- Stops dust from passing round a removable filter in a dust bin, and keeps the filter from falling out when the bin is tipped.
- Datum: centre of the filter frame's sealing face, which is 84 × 47.6 mm.
- The frame's air openings together cover 74.2 × 38.6 mm about that centre.
- Opposite, 1.35 mm away once the filter is home: the bin's wall, with an outlet 70 × 26 mm whose centre lies 7.7 mm higher.
- The filter slides in from above, sealing face along the wall. Filter and guides are wedged, so the gap is wider on the way: by about 0.45 mm for each 10 mm that the filter still has to go.
- Wanted grip: about 5 N. Air pulls toward the outlet at up to 1,400 Pa.
- Dry dust; the filter is taken out often.
- 100,000 a year.

A soft foam frame seals with little force, and die cutting from sheet needs no mould. I take it 2 mm thick, so the 1.35 mm gap squeezes it by about a third.

Outside it measures 83 × 47 mm, just within the frame, so its edge doesn't catch on the guides as the filter slides down. Nor does it catch on the wall: the wedge keeps the foam clear until the last 14 mm or so, and by then its lower edge is past the outlet. The hole is 75 × 39.4 mm and clears all the air openings. That leaves sides about 4 mm wide, 946 mm² in all, and a grip of 5 N asks only about 5 kPa of the foam.

The tight place is the top. The outlet's upper edge lies 7.7 + 13 = 20.7 mm above the centre and the gasket ends at 23.5, so 2.8 mm of foam still seals there. In use the suction helps: 1,400 Pa over the hole pulls the filter on to its seal with up to about 4 N.

The part in CadQuery (millimetres):

```python
"""Filter gasket. Seals the filter, and holds it in with about 5 N when the bin is tipped."""

import cadquery as cq

FILTER_W = 84
FILTER_H = 47.6
SEAL_T = 2

outer = cq.Sketch().rect(FILTER_W - 1, FILTER_H - 0.6).vertices().fillet(1).reset()
inner = cq.Sketch().rect(FILTER_W - 9, FILTER_H - 8.2).vertices().fillet(1).reset()

sheet = (
    cq.Workplane("XY")
    .placeSketch(outer)
    .extrude(SEAL_T)
    .cut(cq.Workplane("XY").placeSketch(inner).extrude(SEAL_T))
)

result = sheet
```
